- Fixed block of a guided air cylinder: carries the guide, closes the cylinder's front end, bolts to the machine. x runs forward from its rear face; y and z start at the piston rod's axis.
- Guide rods, 20 mm, at y ±44, in bushes 20 x 23 x 20 with wipers 20 x 26 x 5 outside them. Piston rod, 16 mm, in a 19 mm bush with seal 16 x 26 x 8.
- Barrel behind x = 0: bore 40, M6 threads at y, z ±19.
- Bed at z -29: M8 at x 38.5 and 78.5, y ±27, with 12 h7 sleeves 2.5 proud. Same threads on top.
- Piston stops at x -4.5; its 20 mm boss then reaches x 19.5.
- G1/4 port and needle valve, both reached from above.
- Yoke comes back to x 110.
- Load: 392 N down at x 237, guide drag under 180 N at friction 0.08; air at 12 bar, proof 18 bar.
- Daily washing. 500 a year.

The drag limit sets the length. At 100 mm, with a bush at each end behind its wiper, the bush centres are 70 mm apart. The bushes then carry 1,243 N in front and 851 N behind, which makes 168 N of drag.

The section is constant, so I saw it from a 6063-T6 extrusion with shoulders that slope off a 70 mm flat and shed water. The mounting faces are milled to 58 mm over both. The three rod bores are cut in one set-up to keep them parallel.

A spigot of 39.9 mm, 4.5 long, centres the barrel and carries an O-ring. Behind it a 23 mm chamber ends at x 22, 2.5 mm beyond the boss. Port and needle sit side by side, at y 6.5 and -8.5, so that a screwdriver passes the valve.

The barrel screws run through the full length in 6.4 mm holes. Only 0.8 mm remains between them and the M8 threads; neither hole holds pressure.

The model, in CadQuery:

```python
"""Housing."""

import math
import cadquery as cq

BORE = 40
HEIGHT = 58  # of the housing, over its milled mounting faces
EDGE = 0.3  # broken edge
LEAD = 0.5  # lead-in of bores
PLAY = 0.05  # running and slip fits, off the shaft
DRILL_POINT = 140
PITCH = {3: 0.5, 4: 0.7, 6: 1, 8: 1.25, 10: 1.5}  # ISO 261, coarse
TAP_DRILL = {3: 2.5, 6: 5, 8: 6.8, 10: 8.5}
TAP_RUN_OUT = 3  # pitches of drilled hole under a thread
HOUSING_L, HOUSING_W = 100, 120
FLAT_W = 70  # flat of the top and the underside
SHOULDER_DROP, SHOULDER_R, SIDE_R = 7, 90, 7
GUIDE_PITCH = 88
MOUNT_M, MOUNT_X, MOUNT_ALONG = 8, 38.5, 40
MOUNT_ACROSS = 54
MOUNT_DEPTH = 14  # the same four threads are in the underside
CENTRING_D, CENTRING_DEPTH = 12, 2.6  # H7 seats round the underside's threads, for the machine's 12 h7 centring sleeves
RECESS_D = 26  # takes a wiper, or the rod seal and the flange of its bush
WIPER_H, WIPER_PROUD = 5, 1.5
ROD_SEAL_H = 8
ROD_SEAL_TO = WIPER_PROUD + ROD_SEAL_H  # its wiper's lip is flush with the housing
BEAD_D, BEAD_W, BEAD_IN = 28, 2, 2  # groove that a wiper or the rod seal snaps into
BUSH_WALL = 1.5
FLANGE_T = 1.5
TIE_PITCH = 38
TIE_HOLE_D = 6.4
TIE_HEAD_D, TIE_HEAD_DEPTH = 11, 7
SPIGOT_L, SPIGOT_D = 4.5, BORE - 2 * PLAY
COVER_GROOVE_D, COVER_GROOVE_W, COVER_GROOVE_IN = 37.6, 2, 1.5  # for its O-ring
CHAMBER_D, CHAMBER_L = 23, 26.5  # takes the cushion boss
CUSHION_GROOVE_D, CUSHION_GROOVE_W, CUSHION_LIP, MOUTH_D = 28, 6, 2, 24
PORT_D = 13.16
PORT_DRILL = 11.8
PORT_DEPTH, PORT_DRILL_DEPTH, PORT_PASSAGE_D = 11, 13.5, 6.8
FRONT_PORT_X = 15.5
PORT_Y, NEEDLE_Y = 6.5, -8.5
DUCT_D, DUCT_Z = 2, 13.6  # from the spigot's face to the needle
RETAINER_D = 8
RETAINER_T = 1.5
CIRCLIP_GROOVE_D, CIRCLIP_GROOVE_W = 8.4, 0.9  # over the retainer, for a circlip 8 x 0.8 to DIN 472
SEAT_Z, SEAT_D = 12, 2.5
NEEDLE_M = 5
NEEDLE_DRILL = 4.5
NEEDLE_TAP_FROM, NEEDLE_TAP_TO = 19.8, 14
NEEDLE_BORE, NEEDLE_TRAVEL = 6, 1.5
HEAD_TO = 11
RETAINER_Z = SEAT_Z + HEAD_TO + NEEDLE_TRAVEL
CIRCLIP_Z = RETAINER_Z + RETAINER_T
GUIDE_D = 20
ROD_D = 16
GUIDES = [(-GUIDE_PITCH / 2, 0), (GUIDE_PITCH / 2, 0)]
TIES = [(y * TIE_PITCH / 2, z * TIE_PITCH / 2) for y, z in ((-1, 1), (1, 1), (1, -1), (-1, -1))]
MOUNTS = [(MOUNT_X + k * MOUNT_ALONG, y * MOUNT_ACROSS / 2) for k, y in ((0, -1), (1, -1), (1, 1), (0, 1))]
CENTRE = [(0, 0)]


def cone_depth(d):
    """Length of a drill's point."""
    return d / 2 / math.tan(math.radians(DRILL_POINT / 2))


def turned(*corners):
    """A round piece about z, from (diameter, z) corners of its half section."""
    return cq.Workplane("XZ").polyline([(d / 2, z) for d, z in corners]).close().revolve(360, (0, 0, 0), (0, 1, 0))


def ahead(x, spots=CENTRE):
    """Places at (y, z) spots on a face at x that looks forward."""
    return [cq.Location((x, y, z), (0, 90, 0)) for y, z in spots]


def behind(x, spots=CENTRE):
    """Places at (y, z) spots on a face at x that looks back."""
    return [cq.Location((x, y, z), (0, -90, 0)) for y, z in spots]


def bore(body, places, *steps):
    """Cuts a stepped hole of (diameter, depth) corners into the face at each place."""
    floor = [(0, steps[-1][1])] if steps[-1][0] else []
    tool = turned((0, 0), *[(d, -depth) for d, depth in (*steps, *floor)]).val()
    for place in places:
        body = body.cut(cq.Workplane(obj=tool.moved(place)))
    return body


def mouth(d, lead=LEAD):
    return (d + 2 * lead, 0), (d, lead)


def grooved(d, root, start, width):
    """The corners of a groove in a bore or a shaft of diameter d."""
    return (d, start), (root, start), (root, start + width), (d, start + width)


def drilled(d, depth):
    """The blind end of a drilled hole."""
    return (d, depth), (0, depth + cone_depth(d))


def drill_depth(m, depth):
    return depth + TAP_RUN_OUT * PITCH[m]


def blind_thread(m, depth):
    return *mouth(m, EDGE), (m, depth), (TAP_DRILL[m], depth), *drilled(TAP_DRILL[m], drill_depth(m, depth))


def housing_block():
    """Flat top and underside, shoulders that shed water, and rounded sides."""
    flat, top, side = FLAT_W / 2, HEIGHT / 2, HOUSING_W / 2
    return (
        cq.Workplane("YZ")
        .moveTo(-flat, top)
        .lineTo(flat, top)
        .radiusArc((side, top - SHOULDER_DROP), SHOULDER_R)
        .lineTo(side, SHOULDER_DROP - top)
        .radiusArc((flat, -top), SHOULDER_R)
        .lineTo(-flat, -top)
        .radiusArc((-side, SHOULDER_DROP - top), SHOULDER_R)
        .lineTo(-side, top - SHOULDER_DROP)
        .radiusArc((-flat, top), SHOULDER_R)
        .close()
        .extrude(HOUSING_L)
        .edges("|X")
        .filter(lambda e: abs(e.Center().y) > flat + 1)
        .fillet(SIDE_R)
        .faces("<X or >X")
        .edges()
        .chamfer(EDGE)
    )


def cover_end(body, port_x, top):
    """The end that closes the barrel, at x = 0: spigot, cushion chamber, port and needle valve."""
    spigot = turned((0, 0), *grooved(SPIGOT_D, COVER_GROOVE_D, COVER_GROOVE_IN, COVER_GROOVE_W)[:0], (SPIGOT_D, 0),
                    *grooved(SPIGOT_D, COVER_GROOVE_D, COVER_GROOVE_IN, COVER_GROOVE_W),
                    (SPIGOT_D, SPIGOT_L - EDGE), (SPIGOT_D - 2 * EDGE, SPIGOT_L), (0, SPIGOT_L))
    body = body.union(cq.Workplane(obj=spigot.val().moved(behind(0)[0])))
    seal_to = CUSHION_LIP + CUSHION_GROOVE_W
    body = bore(body, behind(-SPIGOT_L), *mouth(MOUTH_D, EDGE), (MOUTH_D, CUSHION_LIP), (CUSHION_GROOVE_D, CUSHION_LIP), (CUSHION_GROOVE_D, seal_to),
                (CHAMBER_D, seal_to), (CHAMBER_D, CHAMBER_L))
    body = bore(body, [cq.Location((port_x, PORT_Y, top))], *mouth(PORT_D, EDGE), (PORT_D, PORT_DEPTH), (PORT_DRILL, PORT_DEPTH), (PORT_DRILL, PORT_DRILL_DEPTH),
                (PORT_PASSAGE_D, PORT_DRILL_DEPTH + cone_depth(PORT_DRILL - PORT_PASSAGE_D)), (PORT_PASSAGE_D, top))
    body = bore(body, [cq.Location((port_x, NEEDLE_Y, top))], *mouth(RETAINER_D, EDGE),
                *grooved(RETAINER_D, CIRCLIP_GROOVE_D, top - CIRCLIP_Z - CIRCLIP_GROOVE_W, CIRCLIP_GROOVE_W),
                (RETAINER_D, top - RETAINER_Z), (NEEDLE_BORE + 2 * EDGE, top - RETAINER_Z),
                (NEEDLE_BORE, top - RETAINER_Z + EDGE), (NEEDLE_BORE, top - NEEDLE_TAP_FROM), (NEEDLE_M, top - NEEDLE_TAP_FROM), (NEEDLE_M, top - NEEDLE_TAP_TO),
                (NEEDLE_DRILL, top - NEEDLE_TAP_TO), (NEEDLE_DRILL, top - SEAT_Z), (SEAT_D, top - SEAT_Z), (SEAT_D, top))
    return bore(body, behind(-SPIGOT_L, [(NEEDLE_Y, DUCT_Z)]), (DUCT_D, 0), (DUCT_D, SPIGOT_L + port_x))


housing = cover_end(housing_block(), FRONT_PORT_X, HEIGHT / 2)
guide_seat, rod_seat, seal_to = GUIDE_D + 2 * BUSH_WALL, ROD_D + 2 * BUSH_WALL, ROD_SEAL_TO + FLANGE_T
housing = bore(housing, ahead(HOUSING_L, GUIDES) + behind(0, GUIDES), *mouth(RECESS_D), *grooved(RECESS_D, BEAD_D, BEAD_IN, BEAD_W), (RECESS_D, WIPER_H),
               (guide_seat + 2 * LEAD, WIPER_H), (guide_seat, WIPER_H + LEAD), (guide_seat, HOUSING_L / 2))
housing = bore(housing, ahead(HOUSING_L), *mouth(RECESS_D), *grooved(RECESS_D, BEAD_D, WIPER_PROUD + BEAD_IN, BEAD_W), (RECESS_D, seal_to),
               (rod_seat + 2 * EDGE, seal_to), (rod_seat, seal_to + EDGE), (rod_seat, HOUSING_L))
housing = bore(housing, ahead(HOUSING_L, TIES), *mouth(TIE_HEAD_D, EDGE), (TIE_HEAD_D, TIE_HEAD_DEPTH), (TIE_HOLE_D, TIE_HEAD_DEPTH), (TIE_HOLE_D, HOUSING_L))
top = [cq.Location((x, y, HEIGHT / 2)) for x, y in MOUNTS]
underside = [cq.Location((x, y, -HEIGHT / 2), (180, 0, 0)) for x, y in MOUNTS]
housing = bore(housing, top, *blind_thread(MOUNT_M, MOUNT_DEPTH))
housing = bore(housing, underside, *mouth(CENTRING_D, EDGE), (CENTRING_D, CENTRING_DEPTH),
               *[(d, CENTRING_DEPTH + depth) for d, depth in blind_thread(MOUNT_M, MOUNT_DEPTH)])

result = housing
```
